Fixed housing of a guided air slide, 600 yearly. Datum (mm): middle of underside, x along stroke, z up.

At z 28.5: 38.1 piston cups; each end a cap, 39.2 land, 41.1 x 2.05 flange seated at x ±74.95, and a 1-5/8 in internal ring. Shafts at y ±57.15 in 3/4 x 7/8 x 1 in bushings, 28.6 x 1.6 flanges, 165.1 overall. Top: 1/8 NPT ports, x ±69.85; 4 mm switches slide above the piston.

Rows y ±38.1: 3/8 in through bolts, x ±38.1; underneath, 5/16-18 at x ±19.05, 5/16 dowels at x 0; on top, 5/16-18 at x ±61.1, ±75.4. Wall -y: 5/16-18 at x ±38.1, z 9.45 and 47.55, dowels midway. Wall +y: 8-32 at x 27.1, 49.3, z 28.5.

7 bar; 3.5 kN outward on the front cap. Room 185 x 65.

Long switch slots and bolt channels run the whole length, so the section is extruded in 6061 and sawn; machining adds the bores and holes. It measures 165.1 x 55.9 mm.

A raised ridge covers the cylinder and holds two 4.3 mm round slots. The ports stand beside them, at y -19.05, so switches can enter from either end. Channels 19 mm wide take the bolts.

The cylinder is honed and hard anodised. At each end it widens to 39.3 mm for the cap's seal, then to 41.3 mm for its flange. A 43.8 mm ring groove gives the open ring about 148 mm² of shoulder, so 3.5 kN presses at 24 MPa. A 3.5 mm air way enters the 39.3 mm bore, where the cups pass it unpressed.

The guide holes are bored to 22.23 mm only where bushings sit; between them they stay at 20.5 mm, clear of the shafts. Thirty-degree lead-ins protect the seals.

The model, in FreeCAD:

```python
"""Body. Cylinder barrel and guide housing in one extrusion; the origin is the middle of the underside."""

import math
import FreeCAD as App
import Part
from FreeCAD import Vector


class Thread:
    def __init__(self, name, d, pitch, drill):
        self.name, self.d, self.pitch, self.drill = name, d, pitch, drill


class Tapped:
    def __init__(self, thread, depth, drilled, mouth):
        self.thread, self.depth, self.drilled, self.mouth = thread, depth, drilled, mouth


INCH = 25.4
UNC_8 = Thread("8-32 UNC", 4.17, INCH / 32, 3.45)
UNC_5_16 = Thread("5/16-18 UNC", 7.94, INCH / 18, 6.6)
NPT_1_8 = Thread("1/8-27 NPT", 10.29, INCH / 27, 8.6)
DRILL_POINT = 140
EDGE_BREAK = 0.3
LEAD_IN = 0.5
SEAL_LEAD = LEAD_IN / math.tan(math.radians(30))  # length of the 30 degree lead-in that a seal passes
BORE = 38.1
AXIS_Z = 28.5
SHAFT_SPACING = 114.3
BODY_L, BODY_W, BODY_H = 165.1, 165.1, 55.9
BODY_CHAMFER = 1.9
SHOULDER_Z = 52.7
LIP_W, LIP_R = 3.8, 2.5
CHANNEL_W, CHANNEL_Z, CHANNEL_R = 19, 45.7, 3.2
DIE_R = 0.4
SLOT_SPACING, SLOT_MOUTH = 12.7, 3.2
SLOT_D, SLOT_Z = 4.3, BODY_H - 2.3  # C-slot for 4 mm round cylinder switches
TRACK_W, TRACK_DEPTH = 6.4, 0.8
PATTERN = 76.2
HOLE_PITCH = 19.05
BOLT_D = 9.9
DOWEL_D, DOWEL_DRILL = 7.95, 7.7  # slip fit for 5/16 in dowels, ASME B18.8.2
DOWEL_DEPTH, DOWEL_DRILLED = 8, 9.5
MOUNT_HOLE = Tapped(UNC_5_16, 14, 18, 9.8)
BRACKET_X = (61.1, 75.4)
TRACK_HOLE_X = (27.1, 49.3)
SENSOR_HOLE = Tapped(UNC_8, 7, 9.5, 4.6)
PORT_X, PORT_Y = BODY_L / 2 - 12.7, -19.05
BORED_D = BORE + 0.05  # honed to Ra 0.2; hard anodised to 38.125, then polished to Ra 0.4 or finer
PORT = Tapped(NPT_1_8, 12, 13, 11)  # 1/8 NPT, ASME B1.20.1: the taper tap cuts to gauge at this depth; drawn without its taper
FEED_D, FEED_OFFSET, FEED_DEPTH = 3.5, 1.7, 11.5  # air way from the port's floor into the bore
FEED_X, FEED_Y = PORT_X - FEED_OFFSET, PORT_Y + FEED_OFFSET
SEAT_D, SEAT_DEPTH = 41.3, 7.6  # takes the flange of gland or plug, and ends short of the port
CAP_BORE, CAP_BORE_DEPTH = 39.3, 18.5  # the cap's O-ring seals here, and the cups pass the air way unpressed
RING_GROOVE_D, RING_GROOVE_W, RING_MARGIN = 43.8, 1.75, 3.8  # for a 1-5/8 in internal ring, ASME B18.27
GUIDE_BORE, GUIDE_BORE_DEPTH = 22.23, 26.5  # H7 seat of a 3/4 in wrapped bushing, spaced within 0.01
GUIDE_VOID = 20.5  # as extruded, clear of the shaft between the seats
RECESS_D, RECESS_DEPTH = 29.4, 1.6  # for the bushing's flange
FACE_X = BODY_L / 2
SIDES = (-1, 1)
SHAFT_Y = [side * SHAFT_SPACING / 2 for side in SIDES]
ROWS = [side * PATTERN / 2 for side in SIDES]
BOLT_HOLES = [(x, y, CHANNEL_Z) for y in ROWS for x in ROWS]
BRACKET_HOLES = [(side * x, y, CHANNEL_Z) for y in ROWS for side in SIDES for x in BRACKET_X]
PORTS = [(side * PORT_X, PORT_Y, BODY_H) for side in SIDES]
FEEDS = [(side * FEED_X, FEED_Y, BODY_H - PORT.drilled) for side in SIDES]
BASE_HOLES = [(side * HOLE_PITCH, y, 0) for y in ROWS for side in SIDES]
BASE_DOWELS = [(0, y, 0) for y in ROWS]
WALL_HOLES = [(x, -BODY_W / 2, AXIS_Z + side * HOLE_PITCH) for x in ROWS for side in SIDES]
WALL_DOWELS = [(x, -BODY_W / 2, AXIS_Z) for x in ROWS]
TRACK_HOLES = [(x, BODY_W / 2 - TRACK_DEPTH, AXIS_Z) for x in TRACK_HOLE_X]
UP = Vector(0, 0, 1)
DOWN = Vector(0, 0, -1)
FAR = Vector(0, 1, 0)
NEAR = Vector(0, -1, 0)


def point_length(d):
    """Length of the cone that a drill leaves."""
    return d / 2 / math.tan(math.radians(DRILL_POINT / 2))


def mouths(form, points, outward):
    """Copies of a hole's form at places on a face, with z pointing out of the metal."""
    turn = App.Rotation(UP, outward)
    return [form.transformed(App.Placement(Vector(*point), turn).toMatrix()) for point in points]


def hole_form(corners):
    """The room of a stepped hole, from its mouth at z = 0 downward, from its (diameter, z) corners."""
    floor = [(0, corners[-1][1])] if corners[-1][0] else []
    points = [Vector(d / 2, 0, z) for d, z in [(0, 0), *corners, *floor, (0, 0)]]
    return Part.Face(Part.makePolygon(points)).revolve(Vector(0, 0, 0), UP, 360)


def blind_hole(d, depth, drill, drilled, mouth):
    """A countersunk hole, tapped or reamed to d over part of its drilled depth."""
    return hole_form([(mouth, 0), (d, (d - mouth) / 2), (d, -depth), (drill, -depth), (drill, -drilled), (0, -drilled - point_length(drill))])


def tapped_hole(hole):
    return blind_hole(hole.thread.d, hole.depth, hole.thread.drill, hole.drilled, hole.mouth)


def through_hole(d, length, edge):
    return hole_form([(d + 2 * edge, 0), (d, -edge), (d, edge - length), (d + 2 * edge, -length)])


def end_point(y, z):
    """Point of a section, on the body's end at -x."""
    return Vector(-FACE_X, y, z)


def full_length(wire):
    """A section extruded over the length of the body."""
    return Part.Face(wire).extrude(Vector(BODY_L, 0, 0))


def body_outline():
    """Ridge, channels, shoulders and lips of the extrusion, in (y, z)."""
    wall, lip = BODY_W / 2, BODY_W / 2 - LIP_W
    inner, outer = (PATTERN - CHANNEL_W) / 2, (PATTERN + CHANNEL_W) / 2
    half = [
        (wall - BODY_CHAMFER, 0, 0),
        (wall, BODY_CHAMFER, 0),
        (wall, BODY_H - BODY_CHAMFER, 0),
        (wall - BODY_CHAMFER, BODY_H, 0),
        (lip, BODY_H, DIE_R),
        (lip, SHOULDER_Z, LIP_R),
        (outer, SHOULDER_Z, DIE_R),
        (outer, CHANNEL_Z, CHANNEL_R),
        (inner, CHANNEL_Z, CHANNEL_R),
        (inner, BODY_H, DIE_R),
    ]
    corners = half + [(-y, z, radius) for y, z, radius in reversed(half)]
    points = [end_point(y, z) for y, z, radius in corners]
    edges = []
    start = last = points[0]
    for i in range(1, len(corners)):
        point, radius = points[i], corners[i][2]
        if radius:
            # Every rounded corner is square
            back = (points[i - 1] - point).normalize()
            ahead = (points[i + 1] - point).normalize()
            arc_start, arc_end = point + back * radius, point + ahead * radius
            middle = point + (back + ahead) * (radius * (1 - math.sqrt(0.5)))
            edges.append(Part.LineSegment(last, arc_start).toShape())
            edges.append(Part.Arc(arc_start, middle, arc_end).toShape())
            last = arc_end
        else:
            edges.append(Part.LineSegment(last, point).toShape())
            last = point
    edges.append(Part.LineSegment(last, start).toShape())
    return Part.Wire(edges)


def switch_slot(y):
    """Outline of a round slot with its mouth, open upward."""
    half = SLOT_MOUTH / 2
    neck = SLOT_Z + math.sqrt((SLOT_D / 2) ** 2 - half ** 2)
    left, right = end_point(y - half, neck), end_point(y + half, neck)
    top = SLOT_Z + SLOT_D
    arc = Part.Arc(left, end_point(y, SLOT_Z - SLOT_D / 2), right).toShape()
    sides = Part.makePolygon([right, end_point(y + half, top), end_point(y - half, top), left])
    return Part.Wire([arc] + sides.Edges)


def track_groove():
    """Outline of the far wall's groove."""
    wall = BODY_W / 2
    floor = TRACK_W / 2 - TRACK_DEPTH
    corners = [(0, -TRACK_W / 2), (0, TRACK_W / 2), (-TRACK_DEPTH, floor), (-TRACK_DEPTH, -floor), (0, -TRACK_W / 2)]
    return Part.makePolygon([end_point(wall + y, AXIS_Z + z) for y, z in corners])


cylinder_end = hole_form([
    (SEAT_D + 2 * LEAD_IN, 0),
    (SEAT_D, -SEAL_LEAD),
    (SEAT_D, -RING_MARGIN),
    (RING_GROOVE_D, -RING_MARGIN),
    (RING_GROOVE_D, -RING_MARGIN - RING_GROOVE_W),
    (SEAT_D, -RING_MARGIN - RING_GROOVE_W),
    (SEAT_D, -SEAT_DEPTH),
    (CAP_BORE + 2 * LEAD_IN, -SEAT_DEPTH),
    (CAP_BORE, -SEAT_DEPTH - SEAL_LEAD),
    (CAP_BORE, -CAP_BORE_DEPTH),
    (BORED_D + 2 * LEAD_IN, -CAP_BORE_DEPTH),
    (BORED_D, -CAP_BORE_DEPTH - SEAL_LEAD),
])
guide_end = hole_form([
    (RECESS_D, 0),
    (RECESS_D, -RECESS_DEPTH),
    (GUIDE_BORE + 2 * LEAD_IN, -RECESS_DEPTH),
    (GUIDE_BORE, -RECESS_DEPTH - SEAL_LEAD),
    (GUIDE_BORE, -GUIDE_BORE_DEPTH),
])
dowel_hole = blind_hole(DOWEL_D, DOWEL_DEPTH, DOWEL_DRILL, DOWEL_DRILLED, DOWEL_D + 2 * EDGE_BREAK)

body = full_length(body_outline())
for side in SIDES:
    body = body.cut(full_length(switch_slot(side * SLOT_SPACING / 2)))
body = body.cut(full_length(track_groove()))

# Cylinder and guide bores
body = body.cut(Part.makeCylinder(BORED_D / 2, BODY_L, end_point(0, AXIS_Z), Vector(1, 0, 0)))
for y in SHAFT_Y:
    body = body.cut(Part.makeCylinder(GUIDE_VOID / 2, BODY_L, end_point(y, AXIS_Z), Vector(1, 0, 0)))
tools = []
for side in SIDES:
    outward = Vector(side, 0, 0)
    tools += mouths(cylinder_end, [(side * FACE_X, 0, AXIS_Z)], outward)
    tools += mouths(guide_end, [(side * FACE_X, y, AXIS_Z) for y in SHAFT_Y], outward)

# Air ports
tools += mouths(tapped_hole(PORT), PORTS, UP)
tools += [Part.makeCylinder(FEED_D / 2, FEED_DEPTH, Vector(*point), DOWN) for point in FEEDS]

# Mounting holes
tools += mouths(through_hole(BOLT_D, CHANNEL_Z, EDGE_BREAK), BOLT_HOLES, UP)
mount_hole = tapped_hole(MOUNT_HOLE)
tools += mouths(mount_hole, BRACKET_HOLES, UP)
tools += mouths(mount_hole, BASE_HOLES, DOWN)
tools += mouths(mount_hole, WALL_HOLES, NEAR)
tools += mouths(dowel_hole, BASE_DOWELS, DOWN)
tools += mouths(dowel_hole, WALL_DOWELS, NEAR)
tools += mouths(tapped_hole(SENSOR_HOLE), TRACK_HOLES, FAR)
for tool in tools:
    body = body.cut(tool)

result = body
Part.show(result)
```
